Where a cargo cradle rests on its supports, this part joins a lengthwise rail of 30 mm square steel tube with a 1.5 mm wall to a flat cross bar, 40 mm wide, that runs under it at right angles. One M8 countersunk screw comes up through the bar on the rail's centre line and reaches 8 mm beyond the bar's top. Up to 12 mm of height may be used between bar and rail. Each joint carries 490 N of cargo, twice that in a jolt, in rain and cement dust; the cradle must unscrew from the bar, and 160 are needed a year.

The rail's wall is 1.5 mm, little more than one pitch of an M8 thread, so the thread needs its own block. I cut it from 10 mm S235 plate by laser, tap it M8 in the middle and weld it under the rail.

The screw engages over 8 mm, one full diameter, and ends 2 mm short of the tube. It cannot push against the rail before it has clamped the bar.

The block is 40 mm along the rail, to match the bar's width, and 50 mm across it. That leaves a 10 mm ledge on each side of the tube for a fillet weld, and spreads the load along the bar. A jolt of 980 N on 40 x 50 mm is only 0.5 MPa. The 3 mm corner radii take off the sharp points.

The model, in CadQuery:

```python
"""Cradle foot."""

import cadquery as cq

THICK = 10
BAR_W = 40

result = (
    cq.Workplane("XY")
    .rect(BAR_W, 50)
    .extrude(THICK)
    .edges("|Z")
    .fillet(3)
    .faces(">Z")
    .workplane(origin=(0, 0, THICK))
    .hole(8)
)
```
